At the end of a drone's arm, this part joins a motor to a 34.9 mm tube that ends 55 mm short of the motor's axis. The motor stands upright on top and bolts down with M3 or M4 screws on circles of 25 to 45 mm, or M3 on 64 mm. It pulls up with 144 N and twists with 3 N m. Two 2.5 mm spring pins, level with the tube's axis and 64 mm from the motor's, must fix the rotor's lean. A speed controller of 70 × 50 × 15 mm goes underneath and needs air. So does a 6 mm hose, which comes out of the tube and leaves downward. A cover closes the underside with four M2.5 screws at (±42, ±28) from the motor's axis. Spray and dust reach it all. 1,200 a year.

One piece milled from 6061-T6 does both jobs: a socket for the tube and a hollow box under the motor.

**Socket.** It holds 40 mm of tube in a 35 mm bore. At its mouth the lift makes 144 N × 95 mm = 13.7 N m, a couple of about 340 N over that length. A slit on each side, 26 mm long, lets two M3 screws pinch the tube. The pins go through both flanks, so the lean does not depend on friction.

**Box.** It is 110 × 74 × 40 mm with 2 mm walls and a 2.5 mm motor seat. The pocket is open below and 37.5 mm deep, which holds the speed controller with the hose under it. Metal left in the four corners takes the cover's threads.

**Seat.** Four radial slots, 4.4 mm wide, cover all circles from 25 to 45 mm, and four plain holes serve the 64 mm one. Windows through the seat let air past the controller. Black anodising resists the spray.

The part in FreeCAD (millimetres):

```python
"""Motor mount."""

import math

import FreeCAD as App
import Part
from FreeCAD import Vector

M3_CLEAR = 3.4
LEAD_IN = 0.5
SOCKET_D, THROAT_D = 35, 30
ARM_PIN_D = 2.5
SLEEVE_R = 19.75
FLAT_Y = 20.5
FLAT_Z = 9
LUG_L, LUG_H, LUG_ROOT, PINCH_Y = 8, 7, 2.9, 23.5
SLIT_W, SLIT_L = 1.2, 26
NECK_END, NECK_ROOT, NECK_SEAT = -95, -60, -55
MOUNT_L, MOUNT_Y, CORNER_X, CORNER_Y, CORNER_R = 55, 37, 46, 32, 9
MOUNT_WALL, MOUNT_FLOOR, POCKET_R = 2, 2.5, 6.6
COVER_SCREWS = [(sx * 42, sy * 28) for sx in (1, -1) for sy in (1, -1)]
COVER_TAP = (6, 7.5)  # thread and drill
SHAFT_HOLE, MOTOR_SLOT, MOTOR_SLOTS, MOTOR_PCD = 10, 4.4, (12.5, 22.5), 64  # M4 on circles of 25 to 45, M3 on 64
VENT_X, VENT_L, VENT_W = 32, 32, 14
SEAT_SLIT_X, SEAT_SLIT = 21, (18, 2.4)
NECK_SLITS, NECK_SLIT_Z, NECK_PIN_X = (-78, -66), 14, -64
MOUNT_Z = SLEEVE_R + 0.25


def outline(*steps):
    """A face from its corners, counter-clockwise, each with the centre of the arc to the next one, or None for a line."""
    edges = []
    for (a, centre), (b, _) in zip(steps, steps[1:] + steps[:1]):
        if centre is None:
            edges.append(Part.makeLine(a, b))
            continue
        way = (a + b) * 0.5 - centre
        if way.Length < 1e-6:  # a half circle
            way = (b - a).cross(Vector(0, 0, 1))
        middle = centre + way.normalize() * (a - centre).Length
        edges.append(Part.Arc(a, middle, b).toShape())
    return Part.Face(Part.Wire(edges))


def flip(v, x, y):
    """A point of the plan, moved to another quadrant."""
    return Vector(v.x * x, v.y * y, 0)


def tangent(centre, radius, other):
    """The point where a circle touches a fillet with this other centre."""
    return centre + (other - centre).normalize() * radius


def rod(start, way, d, length):
    """A cylinder from a point along a direction: a boss to add or a hole to subtract."""
    return Part.makeCylinder(d / 2, length, Vector(*start), Vector(*way))


def funnel(mouth, way, d, size=LEAD_IN):
    """The lead-in chamfer at the mouth of a bore."""
    return Part.makeCone(d / 2 + size, d / 2, size, Vector(*mouth), Vector(*way))


def tapped(start, way, d, thread, drilled):
    """A blind tapped hole: the thread at its major diameter, then the tap drill's run and its point."""
    core = d - {2.5: 0.45, 3: 0.5, 4: 0.7, 5: 0.8}[d]
    point = Part.makeCone(core / 2, 0, 0.3 * core, Vector(*start) + Vector(*way) * drilled, Vector(*way))
    return rod(start, way, d, thread).multiFuse([rod(start, way, core, drilled), point]).removeSplitter()


def slot(between, width):
    """A slot along X, from the distance between its centres."""
    x, r = between / 2, width / 2
    return outline(
        (Vector(-x, -r, 0), None),
        (Vector(x, -r, 0), Vector(x, 0, 0)),
        (Vector(x, r, 0), None),
        (Vector(-x, r, 0), Vector(-x, 0, 0)),
    )


def sleeve_outline():
    """The tube socket seen along the arm: round, with a flat at each side."""
    angle = math.atan2(FLAT_Z, FLAT_Y) + math.acos(SLEEVE_R / math.hypot(FLAT_Y, FLAT_Z))
    touch = Vector(SLEEVE_R * math.cos(angle), SLEEVE_R * math.sin(angle), 0)
    return outline(
        (flip(touch, 1, -1), None),
        (Vector(FLAT_Y, -FLAT_Z, 0), None),
        (Vector(FLAT_Y, FLAT_Z, 0), None),
        (touch, Vector(0, 0, 0)),
        (flip(touch, -1, 1), None),
        (Vector(-FLAT_Y, FLAT_Z, 0), None),
        (Vector(-FLAT_Y, -FLAT_Z, 0), None),
        (flip(touch, -1, -1), Vector(0, 0, 0)),
    )


def pinch_lugs(end, root):
    """The two lugs at the open end of a socket, which lies from there along X."""
    back = end + LUG_L
    y = FLAT_Y + root
    plan = outline(
        (Vector(end, -PINCH_Y, 0), Vector(end + LUG_L / 2, -PINCH_Y, 0)),
        (Vector(back, -PINCH_Y, 0), None),
        (Vector(back, -y, 0), Vector(back + root, -y, 0)),
        (Vector(back + root, -FLAT_Y, 0), None),
        (Vector(back + LUG_L, -FLAT_Y, 0), None),
        (Vector(back + LUG_L, FLAT_Y, 0), None),
        (Vector(back + root, FLAT_Y, 0), Vector(back + root, y, 0)),
        (Vector(back, y, 0), None),
        (Vector(back, PINCH_Y, 0), Vector(end + LUG_L / 2, PINCH_Y, 0)),
        (Vector(end, PINCH_Y, 0), None),
    )
    return plan.extrude(Vector(0, 0, 2 * LUG_H)).translated(Vector(0, 0, -LUG_H))


def socket_cuts(end, depth):
    """The bore for the 35 mm tube, its lead-in, the slit and the two pinch screws' holes."""
    x = end + LUG_L / 2
    lead_in = funnel((end, 0, 0), (1, 0, 0), SOCKET_D)
    lead_in.rotate(Vector(0, 0, 0), Vector(1, 0, 0), 90)  # puts the cone's seam in the slit
    slit = Part.makeBox(SLIT_L, 80, SLIT_W, Vector(end, -40, -SLIT_W / 2))
    screws = [rod((x, s * PINCH_Y, 0), (0, 0, up), d, LUG_H) for s in (1, -1) for up, d in ((1, M3_CLEAR), (-1, 3))]
    return [rod((end, 0, 0), (1, 0, 0), SOCKET_D, depth), lead_in, slit, *screws]


def barrel_arcs(inset=0):
    """The centres and radii of the arcs at the end and at the side of the motor mount's plan."""
    x, y = CORNER_X - inset, CORNER_Y - inset
    bulge_x, bulge_y = MOUNT_L - CORNER_X, MOUNT_Y - CORNER_Y
    end_r = (y * y + bulge_x * bulge_x) / (2 * bulge_x)
    side_r = (x * x + bulge_y * bulge_y) / (2 * bulge_y)
    return Vector(MOUNT_L - inset - end_r, 0, 0), end_r, Vector(0, MOUNT_Y - inset - side_r, 0), side_r


def mount_plan():
    """The motor mount's plan, with the root of its neck."""
    end, end_r, side, side_r = barrel_arcs()
    # the centre of the corner's fillet
    a, b = end_r - CORNER_R, side_r - CORNER_R
    gap = (side - end).Length
    u = (side - end).normalize()
    along = (a * a - b * b + gap * gap) / (2 * gap)
    corner = end + u * along + Vector(-u.y, u.x, 0) * math.sqrt(a * a - along * along)
    p, q = tangent(end, end_r, corner), tangent(side, side_r, corner)
    # the fillet between barrel and neck
    root_r = 10
    left = flip(end, -1, 1)
    root_y = FLAT_Y + root_r
    root = Vector(left.x - math.sqrt((end_r + root_r) ** 2 - root_y ** 2), root_y, 0)
    g = tangent(left, end_r, root)
    return outline(
        (flip(p, 1, -1), end),
        (p, corner),
        (q, side),
        (flip(q, -1, 1), flip(corner, -1, 1)),
        (flip(p, -1, 1), left),
        (g, root),
        (Vector(root.x, FLAT_Y, 0), None),
        (Vector(NECK_ROOT, FLAT_Y, 0), None),
        (Vector(NECK_ROOT, -FLAT_Y, 0), None),
        (Vector(root.x, -FLAT_Y, 0), flip(root, 1, -1)),
        (flip(g, 1, -1), left),
        (flip(p, -1, -1), flip(corner, -1, -1)),
        (flip(q, -1, -1), flip(side, 1, -1)),
        (flip(q, 1, -1), flip(corner, 1, -1)),
    )


def pocket_plan():
    """The pocket inside the wall, cut off obliquely at the corners."""
    end, end_r, side, side_r = barrel_arcs(MOUNT_WALL)
    reach = sum(COVER_SCREWS[0]) - 4.5  # leaves a boss in each corner
    h = math.sqrt(0.5)

    def fillet_centre(centre, radius, way):
        d = (reach - centre.x - centre.y) * h - POCKET_R
        along = way * math.sqrt((radius - POCKET_R) ** 2 - d * d)
        return centre + Vector((d + along) * h, (d - along) * h, 0)

    f1, f2 = fillet_centre(end, end_r, 1), fillet_centre(side, side_r, -1)
    out = Vector(h, h, 0) * POCKET_R
    a, b = tangent(end, end_r, f1), f1 + out
    c, d = f2 + out, tangent(side, side_r, f2)
    return outline(
        (a, f1),
        (b, None),
        (c, f2),
        (d, side),
        (flip(d, -1, 1), flip(f2, -1, 1)),
        (flip(c, -1, 1), None),
        (flip(b, -1, 1), flip(f1, -1, 1)),
        (flip(a, -1, 1), flip(end, -1, 1)),
        (flip(a, -1, -1), flip(f1, -1, -1)),
        (flip(b, -1, -1), None),
        (flip(c, -1, -1), flip(f2, -1, -1)),
        (flip(d, -1, -1), flip(side, 1, -1)),
        (flip(d, 1, -1), flip(f2, 1, -1)),
        (flip(c, 1, -1), None),
        (flip(b, 1, -1), flip(f1, 1, -1)),
        (flip(a, 1, -1), end),
    )


def vent():
    """A lens-shaped window in the motor's seat."""
    x, y, r = VENT_W / 2, VENT_L / 2 + 2, 2.5
    radius = (x * x + y * y) / (2 * x)
    centre = Vector(x - radius, 0, 0)
    tip = Vector(0, math.sqrt((radius - r) ** 2 - centre.x ** 2), 0)
    p = tangent(centre, radius, tip)
    return outline(
        (flip(p, 1, -1), centre),
        (p, tip),
        (flip(p, -1, 1), flip(centre, -1, 1)),
        (flip(p, -1, -1), flip(tip, 1, -1)),
    )


body = mount_plan().extrude(Vector(0, 0, 2 * MOUNT_Z)).translated(Vector(0, 0, -MOUNT_Z))
sleeve = sleeve_outline().extrude(Vector(0, 0, NECK_ROOT - NECK_END))
sleeve.Placement = App.Placement(Vector(NECK_END, 0, 0), App.Rotation(Vector(1, 1, 1), 120))
mount = body.fuse(sleeve).removeSplitter()
mount = mount.fuse(pinch_lugs(NECK_END, LUG_ROOT)).removeSplitter()

pocket = pocket_plan().extrude(Vector(0, 0, -2 * MOUNT_Z))
cuts = [pocket.translated(Vector(0, 0, MOUNT_Z - MOUNT_FLOOR))]

# the openings in the motor's seat
origin, up = Vector(0, 0, 0), Vector(0, 0, 1)
seat_z = MOUNT_Z - MOUNT_FLOOR
through = Vector(0, 0, MOUNT_FLOOR)
cuts.append(rod((0, 0, seat_z), (0, 0, 1), SHAFT_HOLE, MOUNT_FLOOR))
motor_slot = slot(MOTOR_SLOTS[1] - MOTOR_SLOTS[0], MOTOR_SLOT).extrude(through)
motor_slot.translate(Vector(sum(MOTOR_SLOTS) / 2, 0, seat_z))
motor_hole = rod((MOTOR_PCD / 2, 0, seat_z), (0, 0, 1), M3_CLEAR, MOUNT_FLOOR)
for angle in (45, 135, 225, 315):
    cuts.append(motor_slot.rotated(origin, up, angle))
    cuts.append(motor_hole.rotated(origin, up, angle))
window = vent().extrude(through)
seat_slit = slot(SEAT_SLIT[0] - SEAT_SLIT[1], SEAT_SLIT[1]).extrude(through).rotated(origin, up, 90)
for s in (1, -1):
    cuts.append(window.translated(Vector(s * VENT_X, 0, seat_z)))
    cuts.append(seat_slit.translated(Vector(s * SEAT_SLIT_X, 0, seat_z)))

cuts += socket_cuts(NECK_END, NECK_SEAT - NECK_END)
cuts.append(rod((NECK_END, 0, 0), (1, 0, 0), THROAT_D, 55))
cuts.append(rod((NECK_PIN_X, -FLAT_Y, 0), (0, 1, 0), ARM_PIN_D, 2 * FLAT_Y))
for s in (1, -1):
    for x in NECK_SLITS:
        cuts.append(Part.makeBox(SLIT_W, 60, 10, Vector(x - SLIT_W / 2, -30, s * (NECK_SLIT_Z + 5) - 5)))
    cuts += [tapped((x, y, s * MOUNT_Z), (0, 0, -s), 2.5, *COVER_TAP) for x, y in COVER_SCREWS]

for tool in cuts:
    mount = mount.cut(tool)

result = mount
Part.show(result)
```
